- Left longitudinal member of a drone's frame, as seen from ahead of the nose, between two cast crossbeams.
- Datum: outer face of the front crossbeam's tongue, at its root, mid-height. x inboard, y aft, z up.
- The rear tongue's root is at y 448, z 110, in the same upright plane. Tongues are 7.5 mm thick and 96 long, taper in height from 54 at the root to 29, and point at each other.
- Front tongue (y, z): 10 mm pins at 12, 2 and 87, 10; M6 at 27, −8; 27, 12; 72, 0; 72, 17.5. The rear tongue has the same pattern turned by 180°.
- Fittings 23 mm inboard: load cell, which leans 1.2° with the shoulder of the tank that it weighs, M4 at y 222, z 78.1 and y 254, z 78.8; battery guide, M4 at y 373, z 71 and 113.
- Worst load: a net 380 N upward, 571 mm ahead of the front pins' middle.
- Outdoors; 50,000 needed yearly.

The tongues have to go inside, and fittings need a flat face 23 mm inboard of them. A rectangular tube does both: 25 x 60 x 2 mm in 6061-T6, sawn and drilled in a jig, with no tool for the section itself.

The load makes 217 N·m at the pins. On a section modulus of about 4,760 mm³ that bends the box at 46 MPa. Aft of the pins the moment still grows: if nothing ahead of the load cell pulls down, it is 289 N·m there, which makes 61 MPa, still far under yield. The pins decide the wall. They are 75 mm apart, so the worse one carries 2.9 kN plus half the lift, 3.1 kN in all. On 10 x 2 mm of wall that is 155 MPa, well under yield.

The beam climbs 13.8°, so both ends are mitred upright, 1 mm clear of the crossbeams. Pin and screw holes go through the outer wall only. The inner wall has four 6 mm holes for M4 rivet nuts, with shallow recesses so that their heads sit flush.

The model, in build123d:

```python
"""Left side beam.

It is drawn in its own frame: x inboard, y along the beam, which climbs 13.8° from the brief's y.
The origin lies 10.5 mm inboard of the brief's datum. The constants are in the drone's frame, where that datum is at (-176, -198, 470).
"""

from math import atan2, degrees, radians, tan
from typing import NamedTuple
from build123d import *

FRONT, REAR = -1, 1
CUT = Mode.SUBTRACT
PITCH = {2: 0.4, 2.5: 0.45, 3: 0.5, 4: 0.7, 5: 0.8, 6: 1.0, 8: 1.25}


class Drilling(NamedTuple):
    """A hole that is drilled after forming. With thread, d is the thread's size and thread its depth."""

    at: tuple
    along: tuple
    d: float
    depth: float
    thread: float = 0
    reamed: bool = False
    pitch: float = 0

    @property
    def core(self):
        return round(self.d - (self.pitch or PITCH[self.d]) + 0.01, 1) if self.thread else self.d

    def seat(self, lift=0.0):
        """Where a screw's head bears, lift above the hole's mouth."""
        return facing(self.at, -Vector(self.along)) * Pos(0, 0, lift)


def slope(angle):
    return tan(radians(angle))


def facing(origin, way):
    return Plane(origin, z_dir=way).location


def spot(place, *point):
    """A point of a piece, in the frame that the piece is placed in."""
    return (place * Pos(*point)).position


def heading(place, *way):
    return (spot(place, *way) - place.position).normalized()


def across(y):
    """The plane at y, with the piece's x and z as its own x and y. It faces -y."""
    return Plane.XZ.offset(-y)


def outline(corners):
    """A sketch through corners (x, y) or (x, y, radius)."""
    turning = sum(a[0] * b[1] - a[1] * b[0] for a, b in zip(corners, [*corners[1:], corners[0]]))
    with BuildSketch() as sketch:
        Polygon(*[c[:2] for c in corners[:: 1 if turning > 0 else -1]], align=None)
        for x, y, radius in (c for c in corners if len(c) > 2 and c[2]):
            fillet(sketch.vertices().sort_by_distance((x, y, 0))[0], radius)
    return sketch.face()


def turned(profile, place=Location(), mode=Mode.ADD):
    """A profile of (radius, z) corners, revolved about the z of place."""
    return revolve(place * (Plane.XZ * outline(profile)), Axis(place), mode=mode)


def drill(holes):
    for hole in holes:
        r = hole.core / 2
        mouth = [(hole.d / 2, 0), (hole.d / 2, hole.thread), (r, hole.thread)] if hole.thread else [(r, 0)]
        turned([(0, 0), *mouth, (r, hole.depth), (0, hole.depth + r * slope(31))], facing(hole.at, hole.along), CUT)


BEAM_RIM = {FRONT: -198, REAR: 250}
SIDE_IN, SIDE_OUT, SIDE_HIGH, SIDE_WALL, SIDE_GAP = 153, 178, 60, 2, 1
SIDE_Z = {FRONT: 470, REAR: 580}
SIDE_RUN = Vector(0, BEAM_RIM[REAR] - BEAM_RIM[FRONT], SIDE_Z[REAR] - SIDE_Z[FRONT])
SIDE_SLOPE = degrees(atan2(SIDE_RUN.Z, SIDE_RUN.Y))
SPIGOT_PIN, SPIGOT_PINS = 10, [(12, 2), (87, 10)]  # they take the moment without play: 3.1 kN each at full thrust, 155 MPa on the beam's wall
SPIGOT_SCREWS = [(27, -8), (27, 12), (72, 0), (72, 17.5)]


def side_z(y):
    """The height of the side beams' middle at y."""
    return SIDE_Z[FRONT] + (y - BEAM_RIM[FRONT]) * slope(SIDE_SLOPE)


def spigot_holes(end, side):
    return [Drilling((side * (SIDE_OUT - SIDE_WALL), BEAM_RIM[end] - end * y, SIDE_Z[end] - end * z), (-side, 0, 0), 6, 13, 10.5) for y, z in SPIGOT_SCREWS]


def pin_holes(end, side):
    return [Drilling((side * (SIDE_OUT - SIDE_WALL), BEAM_RIM[end] - end * y, SIDE_Z[end] - end * z), (-side, 0, 0), SPIGOT_PIN, 11, reamed=True) for y, z in SPIGOT_PINS]


BATTERY_Y = 175
GUIDE_SCREWS = [(0, -21), (0, 21)]
SIDE_CELL_Y, SIDE_CELL_LIFT, SIDE_CELL_SCREWS = 40, 20, (-16, 16)
RIVET_NUT_D, RIVET_NUT_HEAD, RIVET_NUT_SUNK = 6, 7, 0.2  # M4, thin head
TANK_LEAN = 1.2  # the draft of the tank's mould
SIDE_BEAM = Pos(0, BEAM_RIM[FRONT], SIDE_Z[FRONT]) * Rot(X=SIDE_SLOPE)


def guide_holes(side):
    return [Drilling((side * SIDE_IN, BATTERY_Y + y, side_z(BATTERY_Y) + z), (side, 0, 0), RIVET_NUT_D, 4) for y, z in GUIDE_SCREWS]


def side_cell_place(side):
    """It leans with the tank's shoulder."""
    return Pos(side * SIDE_IN, SIDE_CELL_Y, side_z(SIDE_CELL_Y) + SIDE_CELL_LIFT) * Rot(X=TANK_LEAN) * Rot(Z=90 + 90 * side)


def side_cell_holes(side):
    return [Drilling(tuple(spot(side_cell_place(side), 0, y, 0)), (side, 0, 0), RIVET_NUT_D, 4) for y in SIDE_CELL_SCREWS]


def side_beam_place(side):
    return Pos(side * (SIDE_IN + SIDE_OUT) / 2, 0, 0) * SIDE_BEAM


def side_beam_holes(side):
    ends = [Drilling((side * SIDE_OUT, *h.at[1:]), h.along, 6.2, 4) for end in (FRONT, REAR) for h in spigot_holes(end, side)]
    ends += [h._replace(at=(side * SIDE_OUT, *h.at[1:]), depth=5) for end in (FRONT, REAR) for h in pin_holes(end, side)]
    nuts = guide_holes(side) + side_cell_holes(side)
    seats = [h._replace(d=RIVET_NUT_HEAD, depth=RIVET_NUT_SUNK) for h in nuts]
    back = side_beam_place(side).inverse()
    return [h._replace(at=tuple(spot(back, *h.at))) for h in ends + nuts + seats]


side = -1

with BuildPart() as part:
    with BuildSketch(across(-20)):
        Rectangle(SIDE_OUT - SIDE_IN, SIDE_HIGH)
        Rectangle(SIDE_OUT - SIDE_IN - 2 * SIDE_WALL, SIDE_HIGH - 2 * SIDE_WALL, mode=CUT)
    extrude(amount=-SIDE_RUN.length - 40)
    upright = heading(SIDE_BEAM.inverse(), 0, 1, 0)
    split(bisect_by=Plane((0, SIDE_GAP, 0), z_dir=upright), keep=Keep.TOP)
    split(bisect_by=Plane((0, SIDE_RUN.length - SIDE_GAP, 0), z_dir=upright), keep=Keep.BOTTOM)
    drill(side_beam_holes(side))

result = part.part
```
